The robot's cabinet holds an inverter and a servo controller, which shed an estimated 200 W. Its back needs a removable cover that also cools them. Fifty a year.

The opening is 510 mm wide between posts and 384 mm high between rails. From its centre, there are M5 threads at (±243, ±180), flush with the frame's outer face. The rails offer a flat margin above and below; the posts curve away at once, so don't count on them at the sides.

The fan is yours to place. It is 120 mm square and 25 mm deep, with a 114 mm bore, M4 threads on a 105 mm square, and moves 120 m³/h when unobstructed. It has no other support than this part. The heat sources stand on the cabinet's floor. Protection is IP20 in a dry hall, and fingers must be kept from the blades.

At 120 m³/h the air carries about 40 W per kelvin, so 200 W warms it by some 5 K before the slots' throttling. One fan is enough if the air crosses the cabinet.

I therefore put the fan high on one side, 150 mm from the middle, and the other air slots low on the other side, 280 mm across and 190 mm below it. Both are cut straight into the sheet, so there are no grilles to buy. The slots are 4 mm high on an 8 mm pitch, too narrow for a finger. Fourteen of them fill the fan's circle. The twelve low ones are 180 mm long and have 8,600 mm² of free area, through which full flow runs at 3.9 m/s.

The panel is 2 mm 5052 aluminium, laser-cut flat and powder coated. At 508 × 392 mm it laps the rails by 3 and 5 mm and leaves 1 mm to each post. Its screw holes are 6 mm, for some play on the M5 threads.

The model, in CadQuery:

```python
"""Rear panel. It faces -y, with z up; the centre of the opening, in the frame's outer face, is at (0, -315, 573)."""

import math
import cadquery as cq

CLEARANCE = {2: 2.4, 2.5: 2.9, 3: 3.4, 4: 4.5, 5: 5.5, 6: 6.6, 8: 9, 10: 11, 12: 13.5}
HALF = 315
POST = 60
FRAME_Z = 321
DECK = 825
RAIL = 2 * (HALF - POST)
BRACKET_PANEL_HOLE = 12
PANEL_W, PANEL_Z0, PANEL_Z1, PANEL_T = 508, 378, 770, 2
FAN_BORE, FAN_SCREWS, FAN_AT = 114, 105, (-150, 660)  # in the rear panel
FAN_INLET, FAN_SLOT = (130, 470, 180, 12), 4


def panel_screws():
    x = RAIL / 2 - BRACKET_PANEL_HOLE
    low, high = FRAME_Z + POST + BRACKET_PANEL_HOLE, DECK - POST - BRACKET_PANEL_HOLE
    return [(s * x, z) for s in (-1, 1) for z in (low, high)]


def make_panel():
    return (
        cq.Workplane("XZ", origin=(0, -HALF, 0))
        .moveTo(0, (PANEL_Z0 + PANEL_Z1) / 2)
        .rect(PANEL_W, PANEL_Z1 - PANEL_Z0)
        .extrude(PANEL_T)
        .edges("|Y")
        .fillet(2)
        .pushPoints(panel_screws())
        .circle(6 / 2)
        .cutBlind(PANEL_T)
    )


def fan_screws():
    d = FAN_SCREWS / 2
    return [(FAN_AT[0] + i * d, FAN_AT[1] + j * d) for i in (-1, 1) for j in (-1, 1)]


def rows(count):
    return [2 * FAN_SLOT * (k - (count - 1) / 2) for k in range(count)]


x, z, long, count = FAN_INLET
panel = make_panel()
for row in rows(FAN_BORE // (2 * FAN_SLOT)):
    width = round(math.sqrt(FAN_BORE ** 2 - 4 * row ** 2))
    panel = (
        panel.pushPoints([(FAN_AT[0], FAN_AT[1] + row)])
        .slot2D(width, FAN_SLOT)
        .cutBlind(PANEL_T)
    )

result = (
    panel.pushPoints([(x, z + row) for row in rows(count)])
    .slot2D(long, FAN_SLOT)
    .cutBlind(PANEL_T)
    .pushPoints(fan_screws())
    .circle(CLEARANCE[4] / 2)
    .cutBlind(PANEL_T)
)
```
